- Closes a grease-filled gear room on the side of a robot's wrist, and is taken off to reach the gears.
- Joint face on the housing: flat, 278 × 160 mm, with its corners cut by 42 mm.
- Two gears, 122 mm across, stand side by side with axes 118 mm apart, centred on that face. The gears stand 1 mm proud of it, and their end screws reach 12 mm beyond it.
- Six M6 threads, from the face's middle: (±125, ±30) and (0, ±66) mm.
- Grease must go in, and air out, without taking the cover off.
- IP54; the wrist may brush against frames.
- 200 a year. Light weight matters, as it hangs at the arm's end.

A shallow lid in A356 is light and takes a knock. It is sand-cast with its parting at the joint face, so the hollow draws without a core.

The room inside is 14 mm deep, which clears the end screws by 2 mm. A roof of 9 mm brings the height to 23 mm. That roof is thick enough for two M10 × 1 ports: one takes grease while the other lets air out.

The room follows both gears with a radius of 64 mm. Left plain, it would break into the two middle screw holes, so it is drawn in around them.

The screws sit in counterbores 14 mm deep. Their heads are out of harm's way and clamp 9 mm of metal. Only the joint face is milled. It is sealed with liquid gasket, which needs no groove in the narrow rim. The outer edges slope inward, so that a frame slides off.

The model, in CadQuery:

```python
"""Gear cover. The origin lies on one gear's axis: the joint face is at Y = 136 and looks to -Y, and its middle is at X = 59, Z = 0."""

import math
import cadquery as cq

CLEARANCE = {6: 6.6}
COUNTERBORE = {6: 11}
STOCK = 3  # left on a casting's faces for machining

CROSS_X = 118
CHEEK_TOP = 136
CHEEK_HALF = 80
CHEEK_CORNER = 42
GEAR_ROOM_R = 64
COVER_THICK, COVER_ROOM = 23, 14
COVER_SPOTS = [(x, s * z) for x, z in ((-66, 30), (59, 66), (184, 30)) for s in (-1, 1)]
COVER_PORTS = [(CROSS_X / 2, s * 22) for s in (-1, 1)]  # grease ports M10 x 1


def cheek_outline(inset=0):
    half, corner = CHEEK_HALF - inset, CHEEK_CORNER - 0.6 * inset
    rear = [(corner - half, half), (-half, half - corner), (-half, corner - half), (corner - half, -half)]
    points = rear + [(CROSS_X - x, -z) for x, z in rear]
    return cq.Sketch().polygon([*points, points[0]]).vertices().fillet(20 - inset)


def room_outline(inset=0):
    """The gear room about its middle, with room left for the bosses of the two middle screws."""
    bosses = [(0, z * 1.2) for x, z in COVER_SPOTS if x == CROSS_X / 2]
    return (
        cq.Sketch()
        .slot(CROSS_X, 2 * (GEAR_ROOM_R - inset))
        .push(bosses)
        .circle(28 + inset, mode="s")
        .reset()
    )


def gear_cover_casting():
    # sketches in X and Z; the workplane's normal points to -Y
    cover = (
        cq.Workplane("XZ", origin=(0, CHEEK_TOP - STOCK, 0))
        .placeSketch(
            cheek_outline(0),
            cheek_outline(1).moved(cq.Location((0, 0, -(STOCK + COVER_THICK - 6)))),
            cheek_outline(7).moved(cq.Location((0, 0, -(STOCK + COVER_THICK)))),
        )
        .loft(ruled=True)
    )
    depth = COVER_ROOM + STOCK + 1
    draft = depth * math.tan(math.radians(3))
    room = (
        cq.Workplane("XZ", origin=(CROSS_X / 2, CHEEK_TOP - STOCK - 1, 0))
        .placeSketch(room_outline(), room_outline(draft).moved(cq.Location((0, 0, -depth))))
        .loft(ruled=True)
    )
    return cover.cut(room)


joint_face = (
    cq.Workplane("XZ", origin=(CROSS_X / 2, CHEEK_TOP, 0))
    .rect(CROSS_X + 2 * CHEEK_HALF + 12, 2 * CHEEK_HALF + 12)
    .extrude(5)
)
top = cq.Workplane(cq.Plane(origin=(0, CHEEK_TOP + COVER_THICK, 0), xDir=(1, 0, 0), normal=(0, 1, 0)))

result = (
    gear_cover_casting()
    .cut(joint_face)
    .copyWorkplane(top)
    .pushPoints(COVER_SPOTS)
    .cboreHole(CLEARANCE[6], COUNTERBORE[6], 14)
    .copyWorkplane(top)
    .pushPoints(COVER_PORTS)
    .hole(10)
)
```
